The rotor core of an eight-pole servo motor is built from sheets, 600,000 a year. Together they fill 17.5 mm of an 8.96 mm shaft, which has one straight keyway, 2 mm wide and 0.7 mm deep.

The core carries two rows of eight arc magnets, each row on half its length. A magnet has an inner radius of 7.27 mm, spans 39° and is 0.8 mm thick at its edges. The rows must stand 7.5° apart to cancel cogging, and the magnets need locating while their bond cures.

A ring closes each end of the core. It has six 2 mm holes at 6.6 mm radius, the first 90° from the keyway and the rest every 60°. Peak torque is 0.48 N m. The field in the core is steady but for ripple from the stator's teeth. I want one die for the whole core.

One sheet can serve both rows if its key is off centre. I put the key 3.75° from the middle of a pole. Turned over, the sheet puts the poles 3.75° to the other side, and the rows stand 7.5° apart on a straight keyway.

The sheet is stamped from 0.35 mm electrical steel, so 25 sheets make each 8.75 mm row. Three half-sheared pegs, 0.8 mm across and 0.2 mm high, lock each sheet into the next in the die. They sit at 6.1 mm radius, where the pegs on the outer sheets fall inside the end rings' holes, either way up.

The outline is 14.5 mm across with eight ribs between the magnets. The gap there is 6° at 7.27 mm radius, or 0.76 mm, so the ribs are 0.6 mm wide. At 0.35 mm high they stay below the magnets' edges. The 9 mm bore leaves 0.04 mm for the bond, and the key is 1.96 mm wide.

The part in FreeCAD (millimetres):

```python
"""Rotor lamination."""

from math import cos, radians, sin

import FreeCAD as App
import Part
from FreeCAD import Vector

SHEET = 0.35
GLUE = 0.04  # play of a bonded seat
PEG_D = 0.8
PEG_H = 0.2
POLES, ROW_OFFSET = 8, 7.5
CORE_D, CORE_BORE, CORE_RIB_W, CORE_RIB_H = 14.5, 9, 0.6, 0.35
KEY_W = 2
KEY_H = 0.6
ROTOR_PEG_R, ROTOR_PEGS = 6.1, 3
ORIGIN, Z = Vector(0, 0, 0), Vector(0, 0, 1)


def polar(radius, angle):
    return radius * cos(radians(angle)), radius * sin(radians(angle))


ROTOR_PEG_PLACES = [polar(ROTOR_PEG_R, 360 * k / ROTOR_PEGS) for k in range(ROTOR_PEGS)]


def interlocked(sheet, places):
    """A lamination with a peg above and a pit below at each of these places."""
    pegs = [Part.makeCylinder(PEG_D / 2, PEG_H, Vector(x, y, SHEET)) for x, y in places]
    pits = [Part.makeCylinder(PEG_D / 2, PEG_H, Vector(x, y, 0)) for x, y in places]
    return sheet.multiFuse(pegs).cut(Part.makeCompound(pits)).removeSplitter()


RIB_ANGLES = [ROW_OFFSET / 2 + 360 * (k + 0.5) / POLES for k in range(POLES)]


def rotor_lamination_sheet():
    """The poles stand half the row offset from the key, so the same sheet turned over makes the second row."""
    # the seams of the round faces lie under a rib and under the key
    core = Part.makeCylinder(CORE_D / 2, SHEET).rotated(ORIGIN, Z, RIB_ANGLES[0])
    bore = Part.makeCylinder(CORE_BORE / 2, SHEET).rotated(ORIGIN, Z, 90)
    rib = Part.makeBox(
        2 * CORE_RIB_H, CORE_RIB_W, SHEET,
        Vector(CORE_D / 2 - CORE_RIB_H, -CORE_RIB_W / 2, 0),
    )
    ribs = [rib.rotated(ORIGIN, Z, angle) for angle in RIB_ANGLES]
    key = Part.makeBox(
        KEY_W - GLUE, 2 * KEY_H, SHEET,
        Vector(-(KEY_W - GLUE) / 2, CORE_BORE / 2 - KEY_H, 0),
    )
    return core.multiFuse(ribs).cut(bore).fuse(key).removeSplitter()


result = interlocked(rotor_lamination_sheet(), ROTOR_PEG_PLACES)
Part.show(result)
```
